Two clamps hold a generator's starter battery to its steel tray. This part gives each clamp's bolt its thread. Measured from the tray's floor, on the bolt's axis:

- The floor is 4 mm thick, with only 13 mm of air beneath it; no hand gets there.
- The clamp's plate lies from 19 to 22 mm up, and presses on a battery ledge 19 high.
- The bolt is M8, 16 long under its head, and comes from above.
- The battery's end is 12 mm from the axis on one side, the clamp's heel 14 mm on the other.
- Each bolt pulls 0.5 kN when the set is jolted, besides its tightening.
- Needed: 800 a year.

Four millimetres of floor would give an M8 bolt only three threads, and a nut underneath could not be held. A tapped boss welded on top solves both. It is turned from S235 bar, which welds readily to the tray, and is drilled and tapped right through in the same set-up.

Height matters most. At 18 mm the boss ends 1 mm below the clamp's plate, so the bolt presses the clamp on the battery and not on the boss. The bolt's tip then reaches 6 mm above the floor, with 12 mm of thread engaged, one and a half diameters.

A diameter of 20 leaves 6 mm of wall round the thread, 2 mm to the battery and 4 mm to the heel. A weld with legs of 3 mm does not fit into those 2 mm, so the boss must not be welded all round: it gets 15 mm of bead on each of the two flanks that face neither battery nor heel. Their throats, 63 mm² together, carry the bolt's tightening as well as the jolt's 0.5 kN. Tightened to 5 N m, the bolt pulls about 3.1 kN, so the weld bears 3.6 kN at 57 N/mm², of the 200 or so that a fillet on S235 may carry. The 25 N m usual for an M8 bolt of class 8.8 would pull some 16 kN and overload the weld at 250 N/mm², so these bolts must be tightened to 5 N m and no more. The top edge has a 1 mm chamfer.

The model, in build123d:

```python
"""Tray boss."""

import math
from functools import cache
from build123d import *

X, Y, Z = Vector(1, 0, 0), Vector(0, 1, 0), Vector(0, 0, 1)
TRAY_BOSS = (20, 18)


def outline(*points):
    """A face through (u, v) points; (u, v, radius) rounds that corner."""
    spots, corners, edges = [Vector(*p[:2]) for p in points], [], []
    for k, (point, spot) in enumerate(zip(points, spots)):
        if len(point) < 3 or not point[2]:
            corners.append([spot])
            continue
        back, on = ((spots[(k + step) % len(spots)] - spot).normalized() for step in (-1, 1))
        half, r = math.acos(back.dot(on)) / 2, point[2]
        corners.append([spot + back * (r / math.tan(half)), spot + (back + on).normalized() * (r / math.sin(half) - r), spot + on * (r / math.tan(half))])
    for here, following in zip(corners, corners[1:] + corners[:1]):
        if len(here) == 3:
            edges.append(Edge.make_three_point_arc(*here))
        if (following[0] - here[-1]).length > 1e-6:
            edges.append(Edge.make_line(here[-1], following[0]))
    return [Face(Wire(edges))]


def turned(profile, axis=Z, centre=(0, 0, 0), mode=Mode.ADD):
    """Revolves (radius, height) points about an axis through centre."""
    radial = Y if axis == X else X
    plane = Plane(centre, x_dir=radial, z_dir=radial.cross(axis))
    revolve(outline(*profile)[0].moved(plane.location), Axis(centre, axis), mode=mode)


@cache
def make_tray_boss():
    with BuildPart() as boss:
        turned(boss_profile(*TRAY_BOSS, 8))
    return boss.part


def boss_profile(d, high, bore):
    return [(bore / 2, 0), (d / 2, 0), (d / 2, high - 1), (d / 2 - 1, high), (bore / 2, high)]


result = make_tray_boss()
```
